Four grips go on the deck of a 136 kg towed sonar body, for wet, gloved hands on a moving boat. Design the grip. It stands on two steel washers whose tops are the datum plane, with their centres 128 mm apart. An M8 screw comes up through the middle of each and reaches 10 mm above the datum. The datum plane is tilted so that the grip leans 32° outboard from vertical. One grip must take 700 N straight up. Nothing above the deck limits its height, but it shouldn't snag lines. Salt water, sun and knocks. 80 a year.

At 80 a year, a bar bent twice needs no tool of its own. I use 18 mm round 316, powder-coated black with the threads masked.

The diameter suits a glove and leaves 5 mm of metal around an M8 thread in each end. The threads are 13 mm deep, so the screws, which reach 10 mm, can't bottom. The bar's centre is 51 mm above the feet, which gives 42 mm under it for fingers, and 110 mm between the legs. The bends have a 25 mm centreline radius, so there's no corner to catch a line.

Of the 700 N, 700 × cos 32° = 594 N pulls along the legs and 700 × sin 32° = 371 N sideways. The bar lies level, so both parts bend it together. Even if the feet gave no help, it would bend with 700 × 128/4 = 22 Nm, or 39 MPa. The sideways part, 371 N at 51 mm, adds about 17 MPa at each foot. Both are far below yield.

The part in build123d (millimetres):

```python
"""Handle."""

import math
from build123d import *

PITCH = {3: 0.5, 4: 0.7, 5: 0.8, 6: 1, 8: 1.25, 10: 1.5, 12: 1.75, 16: 2}
HANDLE_BAR = 18
HANDLE_SPAN = 128
HANDLE_RISE = 51
HANDLE_BEND = 25
HANDLE_TAP = 13
TOP = (Align.CENTER, Align.CENTER, Align.MAX)
HANDLE_FEET = [(way * HANDLE_SPAN / 2, 0) for way in (-1, 1)]


def bent_line(corners):
    """A line through corners (x, y, radius), between two plain ends."""
    with BuildLine() as line:
        FilletPolyline(*[corner[:2] for corner in corners], radius=[corner[2] for corner in corners[1:-1]])
    return line.line


def bore_down(places, d, depth):
    """Holes that go down from each place."""
    with Locations(*places):
        Cylinder(d / 2, depth, align=TOP, mode=Mode.SUBTRACT)


def drill_down(places, d, depth):
    """Blind holes that end in the drill's point."""
    bore_down(places, d, depth)
    with Locations(*places), Locations((0, 0, -depth)):
        Cone(0, d / 2, d / 2 / math.tan(math.radians(59)), align=TOP, mode=Mode.SUBTRACT)


def tap_down(places, d, depth, pitch=None):
    """Blind threads, drilled three pitches deeper."""
    pitch = pitch or PITCH[d]
    drill_down(places, core_of(d, pitch), depth + 3 * pitch)
    bore_down(places, d, depth)


def core_of(d, pitch):
    return round(d - pitch + 0.01, 1)


def underneath(spots, z):
    return [Pos(x, y, z) * Rot(180, 0, 0) for x, y in spots]


HANDLE_LINE = [(-HANDLE_SPAN / 2, 0), (-HANDLE_SPAN / 2, HANDLE_RISE, HANDLE_BEND), (HANDLE_SPAN / 2, HANDLE_RISE, HANDLE_BEND), (HANDLE_SPAN / 2, 0)]

with BuildPart() as part:
    with BuildSketch() as bar:
        with Locations(HANDLE_FEET[0]):
            Circle(HANDLE_BAR / 2)
    sweep(bar.sketch, path=Plane.XZ * Wire(bent_line(HANDLE_LINE).edges()))
    tap_down(underneath(HANDLE_FEET, 0), 8, HANDLE_TAP)

result = part.part
```
